This piece joins a walking robot's leg to the turning hub above it; 60 a year. The datum is the leg's roll axis, which runs fore and aft; x is sideways, y rearward, z up.

- Hub: a ring-shaped face at z = 34, 44 mm inside and 56 mm outside, with a 16 mm pilot in the middle. Six M4 screws enter from below on a 34 mm circle, at 0°, ±25°, 180° and 180 ± 25° from x. A 4 mm dowel stands at y = −17.
- Cross block: 24 mm wide, on a 12 mm axle along the roll axis, in flanged bushes of 14 mm.
- Encoder: reads the axle's rear end. It sits on the fork's rear face, at y = 24, with two M2.5 screws at x = ±7, z = 17.
- Two push rods: their joints hang on 8 mm pins along y, at x = ±45, y = −31, z = 16. Each joint is 24 mm wide over its flanges, which rub on whatever holds them.

Each rod pushes or pulls 1,000 N, 2,500 N at peak. At full roll a rod's clevis passes close to the fork's front, and a thigh guard rises between the rods.

Peak rod force and little room call for 7075, milled from one block with each fork bored or reamed in line. It is anodised, because the joints' flanges run on the ears.

A 10 mm plate ties everything together. One rod at its peak bends it with 2,500 N × 19 mm where it is about 50 mm deep, at x = 26: 47,500 / 833 = 57 MPa, before twist. The roll fork has 11 mm cheeks, since a bent leg also pushes along the axle. I expect about 265 MPa at their roots at peak, to be tested.

The hub's screw heads lie inside the 26 mm fork slot. Its root radius is therefore 2.3 mm, which just leaves them a flat seat.

Each rod joint hangs between two ears, 5.95 mm thick and 24.1 mm apart. Between the front ears the plate's edge is set back for the guard. The front cheek's tip is stepped back 2.5 mm for the passing clevis.

The part in CadQuery (millimetres):

```python
"""Hip yoke. A pair of short ears at each front corner takes a rod's joint, here called the spider; between them the edge is set back for the thigh guard."""

import math
import cadquery as cq

RIGHT, LEFT = -1, 1
CLEAR = {2: 2.4, 2.5: 2.9, 3: 3.4, 4: 4.5, 5: 5.5, 6: 6.6}  # ISO 273 clearance holes
LEAD_IN = 0.4
HUB_OUT, HUB_SCREW = 17, 4
DOWEL_D, DOWEL_HOLE = 4, 5.5  # clocks a hub to the gear and to the next link
HUB_PILOT = 8
HIP_OUTPUT = (-25, 0, 25, 155, 180, 205)
SPIDER_HEAD, SPIDER_FLANGE, SPIDER_PLAY = 11, 1, 0.05  # its flanged bushes take the rod's thrust along the yoke's pin
EAR_R, EAR_GAP, EAR_OUTER = 8, SPIDER_HEAD + SPIDER_FLANGE + SPIDER_PLAY, 18
PIN_R = 4
BORE, FLANGE_R = 14, 10
SENSOR = ((-7, 17), (7, 17))
FORK_OUTER, FORK_GAP, FORK_R, FORK_FILLET = 24, 13, 16, 2.286  # thick cheeks, for the rods' thrust runs along the roll axle when the joint is bent
UNDER, TOP, WEB, ROOT, SHOULDER = 24, 34, 24, 21, 19
ROD_X, ROD_Y, ROD_Z = 45, -31, 16
EAR_ROOT, EAR_SHOULDER = 12, 21
RELIEF, RELIEF_Z = 2.5, 14


def polar(r, angles):
    return [(r * math.cos(math.radians(a)), r * math.sin(math.radians(a))) for a in angles]


def lug(x, z, r, half, shoulder, root, face=0):
    """Round about its pin at (x, z); it widens to its shoulder, and runs on straight to its root."""
    rise = shoulder - z
    tangent = math.atan2(rise, half) - math.acos(r / math.hypot(half, rise))
    dx, dz = r * math.cos(tangent), r * math.sin(tangent)
    return (
        cq.Workplane("XZ", origin=(0, face, 0))
        .moveTo(x + half, shoulder)
        .lineTo(x + half, root)
        .lineTo(x - half, root)
        .lineTo(x - half, shoulder)
        .lineTo(x - dx, z + dz)
        .threePointArc((x, z - r), (x + dx, z + dz))
        .close()
    )


back = FORK_OUTER
thick = TOP - UNDER

# The fork of the roll axis
gap = (
    cq.Workplane("XY")
    .box(2 * ROOT, 2 * FORK_GAP, WEB + FORK_R)
    .translate((0, 0, (WEB - FORK_R) / 2))
    .edges("|X and >Z")
    .fillet(FORK_FILLET)
)
part = lug(0, 0, FORK_R, ROOT, SHOULDER, UNDER).extrude(FORK_OUTER, both=True).cut(gap)

# The plate; half is its outline at +x, with a radius where a corner is rounded
inner, outer, front, edge = ROD_X - EAR_ROOT, ROD_X + EAR_ROOT, ROD_Y - EAR_OUTER, ROD_Y - EAR_GAP
half = [(inner, edge, 5.8), (inner, front), (outer, front), (outer, ROD_Y + EAR_OUTER), (26, 6, 10), (26, back, 4)]
corners = half + [(-c[0], *c[1:]) for c in half[::-1]]
plate = (
    cq.Workplane("XY", origin=(0, 0, UNDER))
    .polyline([c[:2] for c in corners])
    .close()
    .extrude(thick)
)
for u, v, radius in (c for c in corners if len(c) > 2):
    corner = cq.selectors.NearestToPointSelector((u, v, UNDER + thick / 2))
    plate = plate.edges("|Z").edges(corner).fillet(radius)
part = part.union(plate)

# the front cheek's tip is stepped back for the clevis that passes it at full roll
relief = (
    cq.Workplane("XY")
    .box(2 * ROOT, RELIEF, RELIEF_Z + FORK_R)
    .translate((0, RELIEF / 2 - back, (RELIEF_Z - FORK_R) / 2))
    .cut(lug(0, 0, FLANGE_R + 0.5, ROOT, RELIEF_Z, UNDER).extrude(back))
)
part = part.cut(relief)

# Ears for the rods' joints
for x in (s * ROD_X for s in (RIGHT, LEFT)):
    for face in (ROD_Y + EAR_OUTER, edge):
        ear = lug(x, ROD_Z, EAR_R, EAR_ROOT, EAR_SHOULDER, UNDER, face).extrude(EAR_OUTER - EAR_GAP)
        part = part.union(ear)

# The two bush seats of the fork, in line, and the encoder's screws
front_cheek = cq.Workplane("XZ", origin=(0, -FORK_OUTER, 0))
back_cheek = cq.Workplane("ZX", origin=(0, FORK_OUTER, 0))
for cheek in (front_cheek, back_cheek):
    part = part.copyWorkplane(cheek).cskHole(BORE, BORE + 2 * LEAD_IN, 90, depth=FORK_OUTER)
part = (
    part.copyWorkplane(back_cheek)
    .pushPoints([(v, u) for u, v in SENSOR])
    .hole(2.5, min(FORK_OUTER - FORK_GAP, 6.5))
)

# The spiders' pins
part = (
    part.copyWorkplane(cq.Workplane("XZ", origin=(0, front, 0)))
    .pushPoints([(s * ROD_X, ROD_Z) for s in (RIGHT, LEFT)])
    .cskHole(2 * PIN_R, 2 * (PIN_R + LEAD_IN), 90, depth=2 * EAR_OUTER)
)

# The hub's pilot, screws and dowel
top = cq.Workplane("XY", origin=(0, 0, TOP))
part = part.copyWorkplane(top).cskHole(2 * HUB_PILOT, 2 * (HUB_PILOT + LEAD_IN), 90, depth=thick)
part = part.copyWorkplane(top).pushPoints(polar(HUB_OUT, HIP_OUTPUT)).hole(CLEAR[HUB_SCREW], thick)
part = part.copyWorkplane(top).pushPoints([(0, -HUB_OUT)]).hole(DOWEL_D, DOWEL_HOLE)

result = part
```
